This wheel carries the tail of a 5.5 kg robotic mower, up to 27 N, over grass and paving at 0.32 m/s, and has to swivel on the spot without digging in; 30,000 a year. It turns on a fixed 8 mm steel rod, 33 mm above the ground, between two washers 28.4 mm apart; the rod climbs beside the wheel, its near face 27 mm from the wheel's middle, and crosses over it with its underside 69 mm above the ground. The swivel axis is 19 mm ahead of the axle, and blades sweep to within 63 mm of that axis, so the swinging wheel must stay well inside this circle.

The bore is 8.3 mm at its middle and opens slightly toward both ends as draft, so a new wheel bears only on a short length at the middle. Taken as 3 mm, 27 N on an 8 mm rod gives 27 / (8 × 3) = 1.1 MPa, which falls toward 27 / (8 × 28) = 0.12 MPa as the bore wears in. At the bore's 0.04 m/s even the first is low, so polypropylene runs directly on steel and no bearing is needed. The hub is 28 mm long, which leaves 0.4 mm of play between the washers.

The axle's height sets the radius at 33 mm. With 19 mm of trail the tread swings to about 52 mm, some 10 mm short of the blades. The tread is 38 mm wide, to spread the load on soft turf, and 2 mm lower at its edges than in the middle, so that it scrubs less when it swivels. Twenty cross ribs keep it rolling on wet grass.

A middle web with five ribs on each side joins rim and hub. Both halves are alike, and the mould parts at the middle of the tread without slides.

CAD program (CadQuery, mm):

```python
"""Caster wheel. Its axle lies along z, and the origin is at the wheel's middle."""

import math
import cadquery as cq

RIB_DRAFT = 0.6
CASTER_R = 33
CASTER_WIDTH = 38
CASTER_HUB = 28
CASTER_RIBS = 20
ROD_D = 8


def slope(degrees):
    return math.tan(math.radians(degrees))


def oblong(x0, x1, y0, y1, z=0):
    return cq.Wire.makePolygon([(x0, y0, z), (x1, y0, z), (x1, y1, z), (x0, y1, z)], close=True)


def slab(x0, x1, y0, y1, height, draft):
    """A drafted extrusion that narrows from z = 0 to height."""
    inset = abs(height) * slope(draft)
    return cq.Solid.makeLoft(
        [oblong(x0, x1, y0, y1), oblong(x0 + inset, x1 - inset, y0 + inset, y1 - inset, height)], True
    )


def turned(points):
    """A half section (r, z), revolved about z."""
    return cq.Workplane("XZ").polyline(points).close().revolve(360, (0, 0), (0, 1))


def ring_of(shape, count):
    return cq.Workplane("XY").newObject(
        [shape.rotate(cq.Vector(0, 0, 0), cq.Vector(0, 0, 1), 360 * k / count) for k in range(count)]
    )


half, r, eye, hub = CASTER_WIDTH / 2, CASTER_R - 1.2, ROD_D / 2 + 0.15, CASTER_HUB / 2
side = [
    (r - 2, half),
    (r - 3.6, half),
    (r - 4, 1.3),
    (eye + 2.8, 1.3),
    (eye + 2.5, hub),
    (eye + 0.6, hub),
    (eye + 0.16, hub - 0.5),
]
wheel = (
    cq.Workplane("XZ")
    .moveTo(r - 2, -half)
    .threePointArc((r, 0), (r - 2, half))
    .polyline(side[1:] + [(eye, 0)] + [(a, -b) for a, b in side[:0:-1]], includeCurrent=True)
    .close()
    .revolve(360, (0, 0), (0, 1))
)

rib = cq.Solid.makeLoft(
    [
        oblong(r - 2.6, r + rise, -w, w, z)
        for z, rise, w in (
            (3 - half, -1, 0.5),
            (-7, 0.9, 1.3),
            (0, 1.17, 1.5),
            (7, 0.9, 1.3),
            (half - 3, -1, 0.5),
        )
    ],
    True,
)
wheel = wheel.union(ring_of(rib, CASTER_RIBS))

# the seam
wheel = wheel.union(
    turned([(r - 1, -0.7), (r + 0.3, -0.4), (r + 0.35, 0), (r + 0.3, 0.4), (r - 1, 0.7)])
)

for s in (-1, 1):
    wheel = wheel.union(ring_of(slab(eye + 1.5, r - 3, -1, 1, s * (hub - 1), RIB_DRAFT), 5))

result = wheel
```
